A small display in a hair straightener's handle is read through a lens. When the display is off, the window should look dark.

Interfaces, in mm, with z outward from the ledge on which the lens lies:
- The ledge surrounds an opening of 16 x 8.4, right above the display.
- The panel round the lens has an opening of 18.1 x 10.5 at z 0, corner radius 1.4. Its sides lean inward by 12° all the way up.
- The panel's crown is at z 2.2. From there its surface curves down to about z 1.7 at the opening's long sides. The iron is laid face down on tables, which must not scratch the lens.

Live parts lie behind, so the lens must not come out through the panel even if its adhesive fails. It goes in before the panel. The material must be flame-retardant. Yearly need: 50,000.

The panel's leaning sides can hold the lens if the lens leans with them. Its long sides slope by 12°, from 10.2 mm at the foot to about 9.6 mm at the top. The panel's opening is only about 9.8 mm wide where its long sides reach the surface, so the foot can't pass.

Tinted flame-retardant PC is clear enough to read through and hides the display when it is off. The lens is injection moulded in a polished cavity.

The top is flat at z 1.5, which is 0.7 mm under the crown. A top at z 1.8 would also keep off a table while the iron lies level. But the panel's surface is down at z 1.7 beside the long sides, so the lens's long edges would stand about 0.1 mm proud of it, and a table would scratch them when the iron rolls some 12° to one side. At z 1.5 they lie 0.2 mm under the panel's edge. The ends are squared off at 17.1 mm instead of following the slope. That leaves 0.5 mm at each end of the foot, where the gate's mark can stand without touching the panel, and hidden by it. The foot overlaps the ledge by about 0.5 mm at the ends and 0.9 mm along the sides, enough for a line of adhesive.

The part in CadQuery (millimetres):

```python
"""Lens. Its ends are squared off, which leaves room for the gate mark.

x counts from the iron's pivot and z from the plane where its hot plates meet; the ledge lies at PANEL_Z.
"""

import cadquery as cq

DRAFT = 0.7
PANEL_Z = 12.8
DISPLAY_X, WINDOW, LENS_TOP = 73.5, (17, 9.4), 14.3  # the top lies 0.2 under the panel's edge at the long sides

plane = cq.Plane(origin=(DISPLAY_X, 0, PANEL_Z))

# The display's window; it narrows outward, so that the panel traps the lens.
window = (
    cq.Workplane(plane)
    .placeSketch(cq.Sketch().rect(WINDOW[0] + 0.8, WINDOW[1] + 0.8).vertices().fillet(1.4))
    .extrude(LENS_TOP - PANEL_Z, taper=12)
)

ends = (
    cq.Workplane(plane)
    .rect(WINDOW[0] + 0.1, WINDOW[1] + 1)
    .extrude(LENS_TOP - PANEL_Z, taper=DRAFT)
)

lens = window.intersect(ends)

result = lens
```
